A robot's claw rolls about its own length on a spindle driven by two spur gears. This case covers the gears and carries the spindle's front bearing. Datum: the roll axis and the front face of the claw's body.

- Body outline: 46 mm wide from 23 below the axis to 22 above, narrowing to 28 at 47 above, corners rounded. M3 threads at x ±18, y -18 and x ±17.5, y 19.
- Gears, from 3 to 10 mm ahead: 40 mm across on the axis, 24 mm across 30 mm above it.
- Spindle: 25 mm, in a 25 × 32 × 4 bearing that starts 11 mm ahead, then a 25 × 30 × 3 seal.
- The small gear's shaft ends 14.5 mm ahead, in a 10 × 12 bush 3 mm long, which starts at 11; its 1 mm flange faces the gear.
- Turning parts begin 19.2 mm ahead; up to 29 mm ahead they stay within 18 mm of the axis. A camera sits close beside the case.
- Load: 6.8 kg, 194 mm ahead; the rear bearing is 43 mm behind the front one.
- Rain and grit; 100 a year.

The load levers on the spindle: 67 N × 224 / 43 = 350 N at the front bearing. On a 32 × 4 mm seat that is under 3 MPa, so 6061 will do, milled from plate.

The case continues the body's outline, since the camera leaves no room beside it. It is 18 mm deep, which leaves 1.2 mm to the turning parts. The M3 cap heads stand 3 mm proud, but over 4 mm outside the circle in which these parts turn. Two overlapping round pockets, 11 mm deep, give each gear 1 mm of air. Round the large gear only 2 mm of wall remains at the sides, but the load can pass to the body through the thick corners, where the screws sit.

Bearing seat, seal bore and bush seat are cut from the same side as the pockets, in one setting, so the gears' 30 mm centres are held by the machine. The bush's bore is blind and needs no second seal. The spindle seal sits in a 30 mm bore right ahead of the bearing, flush with the front. The flat joint to the body has no gasket, and rain would creep in over the 2 mm wall, so a thin bead of silicone closes it when the case is screwed on. The bead passes inside the screws, since water can also come down their clearance holes; at least 2.7 mm of flat face lies between these holes and the large pocket.

CAD program (build123d, mm):

```python
"""Roll gear case. z runs forward along the roll axis, y up; the front face of the claw's body is z = 82."""

from build123d import *

RIGHT = (1, 0, 0)
FORE = (0, 1, 0)
UP = (0, 0, 1)
CLEAR = {2: 2.4, 2.5: 2.9, 3: 3.4, 4: 4.5, 5: 5.5, 6: 6.6}  # ISO 273 medium
LEAD = 0.4
FIT = 0.01  # bearing seats: k5 shafts, M7 bores
B6705 = (25, 32, 4)
SPINDLE_SEAL = (25, 30, 3)
ROLL_CENTRES = 30
ROLL_MODULE = 1
ROLL_TEETH = (38, 22)
CLAW_Z = (-24, 82)
CLAW_R = 23
CLAW_TOP = 47
GEAR_CASE_END = 100
GEAR_CASE_SCREWS = [(-18, -18), (18, -18), (-17.5, 19), (17.5, 19)]
ROLL_BEARINGS = (50, 93)
CLAW_BUSH = (10, 12, 3, 1)


def at(point, way=UP, x=None):
    """A place whose z axis points the given way."""
    return Plane(point, x_dir=x or (FORE if abs(Vector(way).X) > 0.999 else Vector(way).cross(Vector(RIGHT)).cross(Vector(way))), z_dir=way).location


def boss(points, way, d, length, mode=Mode.ADD):
    with Locations(*(at(p, way) for p in points)):
        Cylinder(d / 2, length, align=(Align.CENTER, Align.CENTER, Align.MIN), mode=mode)


def drill(points, way, d, depth):
    boss(points, way, d, depth, Mode.SUBTRACT)


def mouth(points, way, d, wide):
    """A 90 degree countersink from a hole's diameter out to wide."""
    with Locations(*(at(p, way) for p in points)):
        Cone(wide / 2, d / 2, (wide - d) / 2, align=(Align.CENTER, Align.CENTER, Align.MIN), mode=Mode.SUBTRACT)


def seat(points, way, d, depth):
    """Bores with a lead-in."""
    drill(points, way, d, depth)
    mouth(points, way, d, d + 2 * LEAD)


def prism(plane, corners, amount, mode=Mode.ADD):
    """Extrudes a polygon; a corner's third number is its radius."""
    with BuildSketch(mode=Mode.PRIVATE) as outline:
        Polygon(*(c[:2] for c in corners), align=None)
        for c in corners:
            if len(c) > 2:
                fillet(outline.vertices().sort_by_distance((*c[:2], 0))[0], c[2])
    extrude(plane * outline.sketch.face(), amount, dir=plane.z_dir, mode=mode)


def level(points, z):
    return [(x, y, z) for x, y in points]


def claw_section():
    """Two stacked lobes: spindle below, small gear above."""
    return [(-CLAW_R, -CLAW_R, 4), (CLAW_R, -CLAW_R, 4), (CLAW_R, 22, 8), (14, CLAW_TOP, 14), (-14, CLAW_TOP, 14), (-CLAW_R, 22, 8)]


rear, bearing = CLAW_Z[1], ROLL_BEARINGS[1]
with BuildPart() as case:
    prism(Plane.XY.offset(rear), claw_section(), GEAR_CASE_END - rear)  # a bead of silicone, inside the screws, seals its rear face to the body
    with BuildSketch(Plane.XY.offset(rear)):
        Circle(ROLL_TEETH[0] * ROLL_MODULE / 2 + 2)
        with Locations((0, ROLL_CENTRES)):
            Circle(ROLL_TEETH[1] * ROLL_MODULE / 2 + 2)
    extrude(amount=bearing - rear, mode=Mode.SUBTRACT)
    seat([(0, ROLL_CENTRES, bearing)], UP, CLAW_BUSH[1], 5)
    seat([(0, 0, bearing)], UP, B6705[1] - FIT, B6705[2])
    drill([(0, 0, bearing)], UP, SPINDLE_SEAL[1], 10)
    drill(level(GEAR_CASE_SCREWS, rear), UP, CLEAR[3], GEAR_CASE_END)

result = case.part
```
